- Job: joins the end of a gantry's runway beam to the column under it, so that the beam can be lifted off and put back in the same place.
- Datum: centre of the joint, on the column's top face; y runs along the beam.
- Below: a column cap, 300 mm in x and 350 mm in y, with M16 threads at (±125, ±150) and two 10 mm dowels at (±125, 0) standing 20 mm proud.
- Above: a steel square tube, 200 mm wide with an 8 mm wall, centred over the joint. An 8 mm vent in its underside at (0, 0) must stay open.
- Loads: 5 kN down; 11.5 kN along y when the bridge hits its end stop.
- Both seats under one beam must lie in one plane.
- Dry indoor hall.
- 160 a year.

The plate has to be welded to the tube and still give a flat, repeatable bolted joint. S235 welds readily and is plasma-cut to the cap's 300 x 350 mm outline.

It is 27 mm thick. A counterbore 17 mm deep sinks each M16 head and leaves 10 mm under it. The counterbores start 12 mm outside the tube's sides, which leaves room for the weld and a key.

Two 10 mm holes are reamed right through. In an end blow each dowel carries at most 11.5 / 2 = 5.8 kN, or 73 MPa in shear, even if the bolts slip.

The 160 mm window keeps the tube's vent open and saves 5 kg. Welding pulls the plate out of flat, so the blank carries extra stock below. Both seats of a beam are milled and ground to one plane after welding and stress relief, and only then are the dowel holes reamed.

CAD program (CadQuery, mm):

```python
"""Seat plate."""

import cadquery as cq

LEAD_IN = 0.5
CAP_W, CAP_L, CAP_T, CAP_WINDOW = 300, 350, 27, 160
BOLT_CLEAR, BOLT_SINK, BOLT_SINK_DEPTH = 17.5, 26, 17  # M16
DOWEL = 10
radius = 5
window_radius = 20

window = (
    cq.Workplane("XY")
    .box(CAP_WINDOW, CAP_WINDOW, CAP_T, centered=(True, True, False))
    .edges("|Z")
    .fillet(window_radius)
)

result = (
    cq.Workplane("XY")
    .box(CAP_W, CAP_L, CAP_T, centered=(True, True, False))
    .edges("|Z")
    .fillet(radius)
    .cut(window)
    .faces(">Z")
    .workplane(origin=(0, 0, CAP_T))
    .rarray(250, 300, 2, 2)
    .cboreHole(BOLT_CLEAR, BOLT_SINK, BOLT_SINK_DEPTH)
    .faces("<Z")
    .workplane(origin=(0, 0, 0))
    .pushPoints([(-125, 0), (125, 0)])
    .cskHole(DOWEL, DOWEL + 2 * LEAD_IN, 90)
)
```
